Each planet wheel in the fast stage of a crawler's gearbox turns on one of these, held at one end only by a rotating carrier.

From the carrier's face, outward: a thrust washer (25.2 × 42 × 1 mm), the planet, 16 mm wide, on a K25×32×16 needle cage, and a second washer of the same size. Allow 0.3 mm of play at each side of the planet. A bronze plate in the gearbox's cover lies at 21.9 mm and must stay clear in normal running. The carrier is 12 mm thick with a 20 mm hole, chamfered 0.5 mm at the face towards the planet; nothing may stand out behind it.

The planets' axes are 45 mm from the centre. The carrier passes 800 N m at rated pressure, shared by three planets, and a quarter more in peaks. Needles run straight on this part, in gear oil. 1,200 a year.

The needles have no inner ring, so the pin's own surface is their track. That calls for a hard skin over a tough core: 16MnCr5, turned, case-hardened and ground to 24.98 mm.

Each pin carries 800 / 3 / 0.045 = 5.9 kN, 9.3 mm in front of the carrier. The 55 N m this makes gives 70 MPa in the 20 mm shank, and under 90 MPa at peak.

The shank is 20.04 mm, for a press fit, and 11.5 mm long, so it ends inside the carrier. The step up to the track stops on the carrier's face and sets the depth without a gauge. The track is 18.6 mm long: planet, two washers and the play. A 36 mm head, 3 mm thick, then holds the stack without a circlip and ends 0.3 mm short of the bronze plate.

The part in CadQuery (millimetres):

```python
"""First planet pin."""

import cadquery as cq

SHOULDER_R = 0.5
FIRST_WIDTH = 16
FIRST_NEEDLES = (25, 32, 16)
FIRST_PIN = (20, 36, 3)
THRUST_WASHER = (25.2, 42, 1)
END_PLAY = 0.3
FIRST_CARRIER = (126, 12)
SIDE_ROOM = THRUST_WASHER[2] + END_PLAY
NEEDLE_PLAY = 0.02  # of a needle cage, on its pin and in its planet

pin = FIRST_PIN
length = FIRST_CARRIER[1] - 0.5
width = FIRST_WIDTH
needles = FIRST_NEEDLES

shank, journal, head, neck = pin[0] / 2 + 0.02, (needles[0] - NEEDLE_PLAY) / 2, pin[1] / 2 + 0.02, width + 2 * SIDE_ROOM
part = (
    cq.Workplane("XZ")
    .moveTo(0, -length)
    .lineTo(shank - 0.8, -length)
    .lineTo(shank, -length + 0.8)
    .lineTo(shank, -SHOULDER_R)
    .tangentArcPoint((shank + SHOULDER_R, 0), relative=False)
    .lineTo(journal - 0.5, 0)
    .lineTo(journal, 0.5)
    .lineTo(journal, neck - SHOULDER_R)
    .tangentArcPoint((journal + SHOULDER_R, neck), relative=False)
    .lineTo(head - 0.5, neck)
    .lineTo(head, neck + 0.5)
    .lineTo(head, neck + pin[2] - 0.5)
    .lineTo(head - 0.5, neck + pin[2])
    .lineTo(0, neck + pin[2])
    .close()
    .revolve(360, (0, 0, 0), (0, 1, 0))
)

result = part
```
